An outdoor capacitor box, 226 mm deep, needs a side panel that also mounts it, either on a frame 20 mm behind the box or on a plinth at ground level. M10 bolts lie 18 mm outside the panel's outer face: on the frame 81.4, 183 and 284.6 mm above ground, on the plinth at mid-depth and 84 mm either side; the panel bears half of a 12.2 kg unit and of a 200 N hand on its lid, centred 133 mm from the frame. Front and rear walls have 5.3 mm locating holes 25 mm up and 104.5 mm from mid-depth, the lid's M5 screws enter 358.5 mm up and 94 mm from mid-depth, its seal rests at 363.9 mm, the underside of the box's floor lies 4 mm up, and a 3/4 inch conduit may enter 189 mm up and 74 mm behind mid-depth, closed until the installer opens it; 2,000 a year.

Panel, frame bracket and foot are one piece of 1.5 mm DC01, punched and folded, so no weld lies between the panel and its bolts. It is powder coated after the box is welded.

The bracket is 234 mm long, runs 20 mm behind the box and turns outward; the foot is 200 mm long and does the same at ground level. Their 11.2 mm holes leave M10 bolts 1.2 mm of play. With 320 N acting 133 mm out over a 203 mm bolt span, each upper bolt pulls about 105 N. The bending this puts into the bracket is to be tested.

Half-sheared pegs, 5 mm across, enter the walls' holes and locate the panel for welding. Two 7 mm holes take weld nuts for the lid's screws. The conduit opening is a 28 mm slug, pushed 1.2 mm inward and cut free except for two 3 mm tabs, so the installer can knock it out.

The model, in FreeCAD:

```python
"""Left side, lying on its outer face: x runs up from ground level, y from mid-depth to the rear once mirrored, z inward."""

import FreeCAD as App
import Part
from FreeCAD import Vector
from math import sqrt

WIDTH, DEPTH, HEIGHT = 284, 226, 368
T, BEND_R = 1.5, 1.2  # 16 gauge steel
BEND_OUT = BEND_R + T
FLOOR_Z = 4
PEG_D = 5
PEG_H = 0.9
SIDE_PEG_IN, SIDE_PEG_Z = 8.5, 25
SIDE_PEGS = [(SIDE_PEG_Z, s * (DEPTH / 2 - SIDE_PEG_IN)) for s in (-1, 1)]
NUT_HOLE = 7
KNOCKOUT_D, KNOCKOUT_Y, KNOCKOUT_Z = 28, -74, 189  # 3/4 in conduit
KNOCKOUT_H, KNOCKOUT_TAB, KNOCKOUT_CUT = 1.2, 3, 0.05
EAR_W, EAR_R, BOLT_HOLE, BOLT_SPAN = 34, 4, 11.2, 320
BRACKET_L, BRACKET_Z, BRACKET_OFF, BRACKET_PITCH = 234, 183, 20, 101.6
FOOT_L, FOOT_PITCH = 200, 84
LID_SCREW_Y, LID_SCREW_Z = 94, 358.5
SIDE_HOLES = [(LID_SCREW_Z, s * LID_SCREW_Y) for s in (-1, 1)]
GASKET_SET = 2.6
WALL_TOP = HEIGHT - T - GASKET_SET
X, Y, Z = Vector(1, 0, 0), Vector(0, 1, 0), Vector(0, 0, 1)


def flange(corner, out, up, height, span, t=T, r=BEND_R):
    """A square bend and its leg: the sheet runs along out to the outer corner, and turns toward up."""
    side = out.cross(up)
    ro = r + t

    def at(a, b):
        return corner + out * a + up * b - side * (span / 2)

    def bend(radius):
        k = radius / sqrt(2)
        return Part.Arc(at(-ro, ro - radius), at(-ro + k, ro - k), at(-ro + radius, ro)).toShape()

    leg = Part.makePolygon([at(0, ro), at(0, height), at(-t, height), at(-t, ro)])
    end = Part.makeLine(at(-ro, t), at(-ro, 0))
    profile = Part.Wire([bend(ro)] + leg.Edges + [bend(r), end])
    return Part.Face(profile).extrude(side * span)


def web(x0, x1, width, y=0):
    return Part.makeBox(x1 - x0, width, T, Vector(x0, y - width / 2, 0))


def half_shear(sheet, x, y, d=PEG_D, h=PEG_H):
    sheet = sheet.cut(Part.makeCylinder(d / 2, T, Vector(x, y, 0)))
    return sheet.fuse(Part.makeCylinder(d / 2, T, Vector(x, y, h))).removeSplitter()


def make_right_side():
    bolt_z = (WIDTH - BOLT_SPAN) / 2
    bracket_y = -DEPTH / 2 - BRACKET_OFF
    neck = BRACKET_OFF - BEND_OUT
    part = web(FLOOR_Z, WALL_TOP, DEPTH).multiFuse([
        web(BEND_OUT, FLOOR_Z, FOOT_L),
        web(BRACKET_Z - BRACKET_L / 2, BRACKET_Z + BRACKET_L / 2, neck, -(DEPTH + neck) / 2),
        flange(Vector(0, 0, T), -X, -Z, EAR_W, FOOT_L),
        flange(Vector(BRACKET_Z, bracket_y, T), -Y, -Z, EAR_W, BRACKET_L),
    ]).removeSplitter()
    ear_corners = [e for e in part.Edges
                   if abs(e.CenterOfMass.z - (T - EAR_W)) < 1e-3 and abs(e.Length - T) < 1e-3]
    part = part.makeFillet(EAR_R, ear_corners)

    holes = []
    for i in (-1, 0, 1):
        holes.append(Part.makeCylinder(BOLT_HOLE / 2, T, Vector(0, i * FOOT_PITCH, bolt_z), X))
        holes.append(Part.makeCylinder(BOLT_HOLE / 2, T,
                                       Vector(BRACKET_Z + i * BRACKET_PITCH, bracket_y, bolt_z), Y))
    for x, y in SIDE_HOLES:
        holes.append(Part.makeCylinder(NUT_HOLE / 2, T, Vector(x, y, 0)))
    part = part.cut(holes)

    for x, y in SIDE_PEGS:
        part = half_shear(part, x, y)
    return part


part = make_right_side().mirror(Vector(0, 0, 0), Y)

# the slug is cut through but for two tabs
slots = Part.makeCylinder(KNOCKOUT_D / 2 + KNOCKOUT_CUT, T)
slots = slots.cut(Part.makeCylinder(KNOCKOUT_D / 2, T))
slots = slots.cut(Part.makeBox(2 * KNOCKOUT_D, KNOCKOUT_TAB, T, Vector(-KNOCKOUT_D, -KNOCKOUT_TAB / 2, 0)))
slots.Placement = App.Placement(Vector(KNOCKOUT_Z, -KNOCKOUT_Y, 0), App.Rotation(Z, 90))
part = part.cut(slots)
part = half_shear(part, KNOCKOUT_Z, -KNOCKOUT_Y, KNOCKOUT_D, KNOCKOUT_H)

result = part
Part.show(result)
```
